- Deck for a buoy's electronics; two a year.
- Datum: buoy's axis, deck's underside z 0; angles from +x.
- Posts below: M3 on a 70 mm radius at 0°, 80°, 170°, 256°; 5 mm pins, 4 mm tall, at 88° and 264°.
- Enters through a 176 mm opening, past leads hanging at x −68, y ±(23 to 37).
- Main board: 80 × 120 mm at (−22, 0), M3 on 70 × 110 mm; pins project 1.4 mm below.
- Modem: 45 mm square at (43.5, 32.5), M2.5 on 38.7 mm square.
- Barometer: at (46, −28), M2.5 on 20.3 × 12.7 mm.
- GPS: above it, M3 on 35.6 mm square, underside at z 49; water line z 31.
- Three desiccant bags, 16 × 40 × 42 mm, upright, 70.5 mm out at 90°, 180°, 270°; changed before launch.
- A 5 mm loom, tied at (42, 2), z 53.
- Dry, −20 to 45 °C.

Four boards, three bags and a loom all want fixed places, and the deck must still drop past hanging leads. A flat disc with everything standing on top prints in PETG without a tool.

- **Disc:** 170 mm across and 4 mm thick, 3 mm clear all round in the opening. Two 22 mm notches, open to the rim, let the leads slip in sideways, so nothing is threaded through.
- **Standoffs:** 6 mm high, which clears the pins under the main board. Four extra rests support that board between its screws.
- **GPS posts:** 45 mm tall, tapering from 11 to 8 mm, straddling the barometer. They hold the receiver 18 mm above the water line.
- **Bags:** each stands on a plinth against a slotted fence, held by one cable tie, so it comes out without moving a board.
- **Loom post:** broad at its foot, with a slot for a tie at z 53.
- **Location:** 6 mm holes drop over the 5 mm pins.

CAD program (CadQuery, mm):

```python
"""Electronics carrier, built with its underside at z 0. CARRIER_TOP and the constants that end in _Z count from the hull's seam, 35 mm above that."""

import math
import cadquery as cq

LEAD_IN = 0.5
INSERT_HOLE_DEPTH = 6
CLEARANCE_M3 = 3.8
BOARD_BOSS_D = 9
MODULE_BOSS_D = 7
POST_CIRCLE_R = 70
POST_AZIMUTHS = (0, 80, 170, 256)  # no two stand opposite, so the carrier takes both pins one way only
POST_SPAN = 8  # degrees from a post's screw to its other end
PIN_HOLE_D = 6
CARRIER_Z = -35
CARRIER_T = 4
CARRIER_R = 85
STANDOFF_H = 6
NOTCH_X = -63
NOTCH_Y = 32
NOTCH_W = 22
NOTCH_CORNER_R = 3
CARRIER_TOP = CARRIER_Z + CARRIER_T
DECK_Z = CARRIER_TOP + STANDOFF_H
DESICCANT_SIZE = (16, 40, 42)
DESICCANT_X = -70.5
DESICCANT_TURNS = (0, 90, -90)
PLINTH_H = 4
FENCE_SIZE = (5.5, 12, 30)
FENCE_BRIDGE_T = 2
DESICCANT_TIE_Z = -6
TIE_W = 2.5
TIE_T = 1
ANCHOR_SIDE = 8
ANCHOR_BRIDGE_T = 3
ANCHOR_END = 4  # beyond the tie's middle
ANCHOR_FOOT_W = 16
DECK_TIE_Z = 18
DECK_ANCHOR = (42, 2)  # the middle of the face that the loom lies on
BOARD_X = -22
BOARD_HOLE_PITCH = (70, 110)
BOARD_REST_PITCH = (72, 34)
REST_D = 4
MODEM_AT = (43.5, 32.5)
MODEM_HOLE_PITCH = 38.7
GPS_AT = (46, -28)
GPS_HOLE_PITCH = 35.6
GPS_Z = 14
GPS_POST_D = (11, 8)
BAROMETER_HOLE_PITCH = (20.3, 12.7)


def polar(radius, azimuth):
    return (radius * math.cos(math.radians(azimuth)), radius * math.sin(math.radians(azimuth)))


def corners(centre, pitch_x, pitch_y):
    return [(centre[0] + i * pitch_x / 2, centre[1] + j * pitch_y / 2) for i in (-1, 1) for j in (-1, 1)]


POSTS = [polar(POST_CIRCLE_R, azimuth) for azimuth in POST_AZIMUTHS]
POST_ENDS = [polar(POST_CIRCLE_R, azimuth + POST_SPAN) for azimuth in POST_AZIMUTHS]
PINS = POST_ENDS[1::2]
BOARD_SCREWS = corners((BOARD_X, 0), *BOARD_HOLE_PITCH)
MODEM_SCREWS = corners(MODEM_AT, MODEM_HOLE_PITCH, MODEM_HOLE_PITCH)
GPS_SCREWS = corners(GPS_AT, GPS_HOLE_PITCH, GPS_HOLE_PITCH)
BAROMETER_SCREWS = corners(GPS_AT, *BAROMETER_HOLE_PITCH)


def insert_d(thread_d):
    return thread_d + 1


deck, gps_deck = DECK_Z - CARRIER_Z, GPS_Z - CARRIER_Z

# Two open notches: the battery, thermistor and probe leads hang over the hull's rim, and the carrier goes down past them
notches = (
    cq.Workplane("XY")
    .pushPoints([(NOTCH_X - CARRIER_R / 2, y) for y in (-NOTCH_Y, NOTCH_Y)])
    .rect(CARRIER_R, NOTCH_W)
    .extrude(CARRIER_T)
    .edges("|Z")
    .fillet(NOTCH_CORNER_R)
)
carrier = (
    cq.Workplane("XY")
    .circle(CARRIER_R)
    .extrude(CARRIER_T)
    .cut(notches)
    .faces("|Z")
    .edges()
    .chamfer(LEAD_IN)
)

# Standoffs for three boards, and rests under the main board, between its screws
for points, diameter in (
    (BOARD_SCREWS, BOARD_BOSS_D),
    (MODEM_SCREWS + BAROMETER_SCREWS, MODULE_BOSS_D),
    (corners((BOARD_X, 0), *BOARD_REST_PITCH), REST_D),
):
    carrier = carrier.union(
        cq.Workplane("XY", origin=(0, 0, CARRIER_T)).pushPoints(points).circle(diameter / 2).extrude(STANDOFF_H)
    )

# Posts that lift the GPS patch above the water line
gps_post = cq.Solid.makeCone(GPS_POST_D[0] / 2, GPS_POST_D[1] / 2, gps_deck - CARRIER_T)
carrier = carrier.union(
    cq.Workplane("XY", origin=(0, 0, CARRIER_T)).pushPoints(GPS_SCREWS).eachpoint(lambda loc: gps_post.moved(loc))
)
for screws, height, size in (
    (BOARD_SCREWS, deck, 3),
    (GPS_SCREWS, gps_deck, 3),
    (MODEM_SCREWS + BAROMETER_SCREWS, deck, 2.5),
):
    carrier = carrier.cut(
        cq.Workplane("XY", origin=(0, 0, height))
        .pushPoints(screws)
        .circle(insert_d(size) / 2)
        .extrude(-INSERT_HOLE_DEPTH)
    )

# Plinth and fence for each desiccant bag
fence_x = DESICCANT_X - DESICCANT_SIZE[0] / 2
plinth = cq.Workplane("XY", origin=(fence_x, 0, CARRIER_T)).box(
    DESICCANT_SIZE[0], FENCE_SIZE[1], PLINTH_H, centered=(False, True, False)
)
fence = cq.Workplane("XY", origin=(fence_x - FENCE_SIZE[0], 0, CARRIER_T)).box(
    *FENCE_SIZE, centered=(False, True, False)
)
fence_slot = cq.Workplane("XY", origin=(fence_x - FENCE_BRIDGE_T - TIE_T, 0, DESICCANT_TIE_Z - CARRIER_Z)).box(
    2 * TIE_T, FENCE_SIZE[1], TIE_W + 1
)
holder = plinth.union(fence).cut(fence_slot)
for turn in DESICCANT_TURNS:
    carrier = carrier.union(holder.rotate((0, 0, 0), (0, 0, 1), turn))

for points, diameter in ((POSTS, CLEARANCE_M3), (PINS, PIN_HOLE_D)):
    carrier = carrier.cut(cq.Workplane("XY").pushPoints(points).circle(diameter / 2).extrude(deck))

# Post to which the loom is tied
(x, face), tie = DECK_ANCHOR, DECK_TIE_Z - CARRIER_Z
side = [(ANCHOR_FOOT_W / 2, CARRIER_T), (ANCHOR_SIDE / 2, tie - ANCHOR_END), (ANCHOR_SIDE / 2, tie + ANCHOR_END)]
anchor = (
    cq.Workplane("XZ", origin=(x, face, 0))
    .polyline(side + [(-w, z) for w, z in side[::-1]])
    .close()
    .extrude(ANCHOR_SIDE)
)
anchor_slot = cq.Workplane("XY", origin=(x, face - ANCHOR_BRIDGE_T - TIE_T, tie)).box(ANCHOR_SIDE, 2 * TIE_T, TIE_W + 1)
carrier = carrier.union(anchor.cut(anchor_slot))

result = carrier
```
